A union nut holds PFA tube, 19 mm outside and 16 mm inside, on the port of a hot-acid pump. This part goes inside the tube's end, gives the nut something to squeeze against, and seals in the port. It is driven into the tube away from the pump.

Distances are from the mouth of the port's socket:
- Socket: 22 mm bore, flared to 24 mm over the last 1.5 mm. From 8 to 11 mm deep, a 45° floor narrows to the 16 mm passage.
- Nut: its inner cone narrows from 24.3 mm, at 2.5 mm outside the mouth, to 19.5 mm at 8.5 mm. It can still be tightened by 2.5 mm.
- The tube's end has to fit in the socket with the part.
- The passage must not be narrowed.
- Liquid at up to 0.4 MPa, which pushes the tube off with 0.4 x 283.5 = 113 N, and 10 to 100 °C. Virgin fluoropolymer only.
- Two per pump, 600 a year.

One small turned ring of PFA does two jobs: its front seals on the socket's floor, and its rear grips the tube.

The nose is a 45° cone from 17 to 21.8 mm, matching the floor. The 21.8 mm collar behind it slips into the 22 mm socket, so the sleeve can be taken out to be driven into the tube.

Next comes a 19 mm waist with a 1.4 mm shoulder for the tube's end. Stretched over it, the tube measures about √(19² + 19² - 16²) = 21.6 mm and still enters the socket. The waist ends 0.5 mm short of the mouth.

Outside the mouth a bulge of 21.5 mm opens the tube's bore by 34%, and the tube closes again behind it. From there the sleeve tapers more steeply than the nut's cone, so the squeeze gathers at the bulge and not at the thin tip. That tip is 17.5 mm across, 1.5 mm more than the tube's bore, so the tube's end must be warmed and flared past 17.5 mm before the sleeve is driven in.

The bore is 16 mm throughout, like the tube's. That leaves 1.5 mm of wall at the waist.

CAD program (FreeCAD, mm):

```python
"""Tube sleeve. z = 0 is the nose's tip, 10.5 mm inside the socket's mouth; z runs outward, into the tube."""

import FreeCAD as App
import Part
from FreeCAD import Vector

BORE = 16
CONE_TIP = 17
SOCKET_D = 22
SLEEVE_D, WAIST_D, BULGE_D, SLEEVE_L = SOCKET_D - 0.2, 19, 21.5, 17.5
SLEEVE_NOSE = [(CONE_TIP, 0), (SLEEVE_D, (SLEEVE_D - CONE_TIP) / 2)]
SLEEVE_WAIST = [(SLEEVE_D, 5.5), (WAIST_D, 5.5), (WAIST_D, 10), (BULGE_D, 12.5)]
SLEEVE_TAPER = [(BULGE_D, 13.5), (BORE + 1.5, SLEEVE_L)]


def turned(outside, inside):
    """Revolves what lies between two outlines."""
    points = [Vector(d / 2, 0, z) for d, z in outside + inside[::-1]]
    half = Part.Face(Part.makePolygon(points + points[:1]))
    return half.revolve(Vector(0, 0, 0), Vector(0, 0, 1), 360)


sleeve = turned(SLEEVE_NOSE + SLEEVE_WAIST + SLEEVE_TAPER, [(BORE, 0), (BORE, SLEEVE_L)])

result = sleeve
Part.show(result)
```
